A sloping counter panel of 1.5 mm stainless sheet sags if a customer leans on it with 200 N, so it needs a support under its middle, running front to back in the 516 mm between two upright walls. Measured from the front wall at the level of the floor frame, the panel's underside is 44 mm up at the front and rises 0.25 mm per mm to 173 mm at the rear; the frame is solid only under the first 31 mm and the last 45 mm. Three 4 mm cables cross between 200 and 360 mm from the front, up to 35 mm above the frame, beer may seep in, and a few tens are made a year.

The support has to bridge the frame's opening and leave the cables free, so it is an arch: a sloping beam on two feet, cut flat from 1.5 mm 304. It needs no fold and can be stitch welded to a panel of the same steel.

Each foot is 25 mm long, which keeps it on the solid strips of 31 and 45 mm. The whole rib is 515.5 mm long, so it drops between the walls without trimming.

The beam is 30 mm deep, measured upright. If it carries the hand alone at mid-span, the moment is 200 N × 465 mm / 4 = 23.3 N m. Square to the slope the depth is 29 mm, so the section modulus is 1.5 × 29² / 6 = 210 mm³ and the stress about 110 MPa, roughly half the yield of 304. The panel welded on top helps further.

Where the cables cross, the arch is at least 60 mm high.

The part in CadQuery (millimetres):

```python
"""Platform rib, drawn lying flat: x runs rearward from its front end, which stands 0.55 mm off the front wall, and y is the height above the floor frame."""

import math
import cadquery as cq

FLOOR_T, PLATE_T = 5, 15  # floor frame and arm plate
MOUNT = FLOOR_T + PLATE_T

APEX, SHEET_T = (-139, -112, MOUNT + 160), 1.5
RIGHT, TOP = (0.03, 0.25), (0, -0.05)  # each facet's slope along x and y


def level(slope, x, y):
    return APEX[2] + slope[0] * (x - APEX[0]) + slope[1] * (y - APEX[1])


def crease(a, b, x):
    """The y at that x on the line where two facets meet."""
    rate = -(a[0] - b[0]) / (a[1] - b[1])
    return APEX[1] + rate * (x - APEX[0])


DECK_FRONT = -640
SKIRT_INSET = 3

RIB_X, RIB_GAP, RIB_DEPTH, RIB_FOOT = -70, 1.3, 30, 25
RIB_FRONT = DECK_FRONT + SKIRT_INSET + RIB_GAP

length = crease(RIGHT, TOP, RIB_X) - RIB_GAP - RIB_FRONT


def top(u, less=0):
    """A point on the square-cut top edge, which touches the panel's underside with its lower side."""
    roof = level(RIGHT, RIB_X - SHEET_T / 2, RIB_FRONT + u)
    return (u, roof - SHEET_T * math.hypot(1, *RIGHT) - FLOOR_T - less)


outline = [
    (0, 0),
    (RIB_FOOT, 0),
    top(RIB_FOOT, RIB_DEPTH),
    top(length - RIB_FOOT, RIB_DEPTH),
    (length - RIB_FOOT, 0),
    (length, 0),
    top(length),
    top(0),
]

result = cq.Workplane("XY").polyline(outline).close().extrude(SHEET_T)
```
